Design the band of a toy robot's decorative headphones. Children will pick the robot up by it. Measure x from the body's middle, z from the desk.
- Body: sides at x ±42.5, walls 1.8 thick, top at z 119.2. Two shells meet in the plane y 0 and close round the band's ends.
- Holes in the sides: hexagons 13.2 across flats, at y 0, z 85.
- Ear cups, one on each side: a 29.6 mm rim that reaches in to x 45. Each has a 1.6 mm floor whose inner face rests at x 46.8, a central 2 mm screw, 6 mm long, through that floor, and two notches 2.15 wide in the rim, fore and aft, which must stop it turning.
- Height limit: z 150.
- Load: the 300 g robot lifted at the crown; a 0.75 m fall.
- Yearly need: 50,000.

The shells close round the ends, so the band needs no screws of its own. Each end has a hexagonal neck, 13 mm across flats, that can't turn in its hole, and a 19 mm flange inside the wall that can't pull out.

Outside, a 35 mm ring hides the cup's rim in a 30.1 mm bore. A central boss takes the cup's screw and two keys fit its notches.

The arch is 12 mm wide and tops out at z 132, where its underside is about 9 mm above the body. Treated as a simple beam 94 mm long, a 3 N lift gives about 70 N·mm. At roughly 2.5 mm, its thinnest, that is about 6 MPa, which ABS carries easily.

The 0.75 m fall isn't shown to be met. Landing on its crown, the robot brings 0.3 × 9.81 × 0.75 = 2.2 J. If that presses the 3.9 mm thick crown 8.9 mm down to the body, the same simple beam strains by 6 × 3.9 × 8.9 / 94² = 2.4%, about where ABS yields, and by more if the shells keep the ends from spreading. The band may stay bent or crack. A landing on an ear, which the cup's floor passes to the boss, is unchecked too. Before production, drop the first moulded robots from 0.75 m on the crown and on each ear: no band may crack, at the arch or round the boss.

Band and rings are one moulding, parted along the middle of the band with 3° of draft each way. A slide at each side forms the ring's hollow and the bore of its neck.

The part in CadQuery (millimetres):

```python
"""Headband."""

import math
import cadquery as cq

WALL = 1.8
DRAFT = 1.0
FINE_DRAFT = 0.5
BOSS_D = 4.6
PILOT_D = 1.65
BODY_W = 85.0
EAR_Z, RING_D, RING_X0, RING_X1, RING_BORE = 85.0, 35.0, 42.7, 49.0, 30.1
CUP_FLOOR_X = 46.8
CUP_KEY_W, CUP_KEY_X = 2.0, 47.2
NECK_AF, NECK_BORE, FLANGE_D = 13.0, 9.8, 19.0
FLANGE_X = BODY_W / 2 - WALL - 0.2
BAND_OUTER = [(0, 132.0), (26.5, 128.4), (41.0, 118.2), (48.9, 98.0)]
BAND_INNER = [(0, 128.1), (27.0, 124.7), (39.4, 115.5), (45.4, 98.0)]
BAND_W, BAND_DRAFT = 12.0, 3.0


def on(way, x):
    """A workplane on the ear's axis at that x, facing +X or -X (way 1 or -1). It reads z first, then y."""
    return cq.Workplane(cq.Plane(origin=(x, 0, EAR_Z), xDir=(0, 0, 1), normal=(way, 0, 0)))


def band_points(curve, shift):
    """The ends and midpoints of five tangent arcs, from left root to right root, all moved outward by the shift."""
    top, crown, shoulder, root = curve
    arc = cq.Edge.makeThreePointArc(cq.Vector(-crown[0], crown[1]), cq.Vector(*top), cq.Vector(*crown))
    bend = cq.Edge.makeTangentArc(cq.Vector(*crown), arc.tangentAt(1), cq.Vector(*shoulder))
    tail = cq.Edge.makeTangentArc(cq.Vector(*shoulder), bend.tangentAt(1), cq.Vector(*root))
    right = []
    for edge, at in ((arc, 1), (bend, 0.5), (bend, 1), (tail, 0.5), (tail, 1)):
        point, along = edge.positionAt(at), edge.tangentAt(at)
        right.append((point.x - shift * along.y, point.y + shift * along.x))
    return [(-x, z) for x, z in reversed(right)] + [(top[0], top[1] + shift)] + right


def band_outline(depth):
    """The band's outline at that depth from its middle plane, drawn in by the draft."""
    inset = depth * math.tan(math.radians(BAND_DRAFT))
    outer = band_points(BAND_OUTER, -inset)
    inner = band_points(BAND_INNER, inset)[::-1]
    outline = cq.Workplane("XZ").workplane(offset=depth).moveTo(*outer[0])
    for i in range(1, len(outer), 2):
        outline = outline.threePointArc(outer[i], outer[i + 1])
    outline = outline.lineTo(*inner[0])
    for i in range(1, len(inner), 2):
        outline = outline.threePointArc(inner[i], inner[i + 1])
    return outline.close().val()


def make_ear_ring():
    """One end of the headband: the ring, and the keyed neck and flange that the shells close round."""
    far = RING_D / 2 + 1
    lean = far * math.tan(math.radians(DRAFT))
    ring = on(1, RING_X0).circle(RING_D / 2).extrude(RING_X1 - RING_X0).faces(">X").edges().fillet(2)
    ring = ring.union(on(-1, FLANGE_X).circle(FLANGE_D / 2).extrude(WALL))
    # draft of the flat faces, each way from the parting line
    for x, way in ((RING_X0, 1), (FLANGE_X, -1), (FLANGE_X - WALL, 1)):
        wedges = (
            cq.Workplane("XY", origin=(0, 0, EAR_Z - far))
            .polyline([
                (x, 0),
                (x + way * lean, far),
                (x - way * 0.1, far),
                (x - way * 0.1, -far),
                (x + way * lean, -far),
            ])
            .close()
            .extrude(2 * far)
        )
        ring = ring.cut(wedges)
    neck = on(1, FLANGE_X - 0.5).polygon(6, NECK_AF / math.cos(math.radians(30))).extrude(RING_X0 - FLANGE_X + 1)
    return ring.union(neck)


half = cq.Workplane(obj=cq.Solid.makeLoft([band_outline(0), band_outline(BAND_W / 2)], True))
half = half.faces("<Y").edges().filter(lambda e: e.Length() > 5).fillet(0.9)
ring = make_ear_ring()
band = half.union(half.mirror("XZ")).union(ring).union(ring.mirror("YZ"))

# each ring is hollow toward its cup, with a boss for the cup's screw
floor, root = RING_X0 + WALL, FLANGE_X - 0.2
for s in (1, -1):
    band = (
        band
        .cut(on(-s, s * RING_X1).circle(RING_BORE / 2).extrude(RING_X1 - floor, taper=DRAFT))
        .cut(on(-s, s * floor).circle(NECK_BORE / 2).extrude(floor - root, taper=DRAFT))
        .union(on(s, s * root).circle(BOSS_D / 2).extrude(CUP_FLOOR_X - root, taper=DRAFT))
        .cut(on(-s, s * CUP_FLOOR_X).circle(PILOT_D / 2).extrude(CUP_FLOOR_X - root, taper=FINE_DRAFT))
    )
    # two keys keep the cup from turning
    keys = (
        on(s, s * floor)
        .pushPoints([(0, RING_BORE / 2 - 1.2), (0, -(RING_BORE / 2 - 1.2))])
        .rect(CUP_KEY_W, 4)
        .extrude(CUP_KEY_X - floor, taper=DRAFT)
    )
    band = band.union(keys)

result = band
```
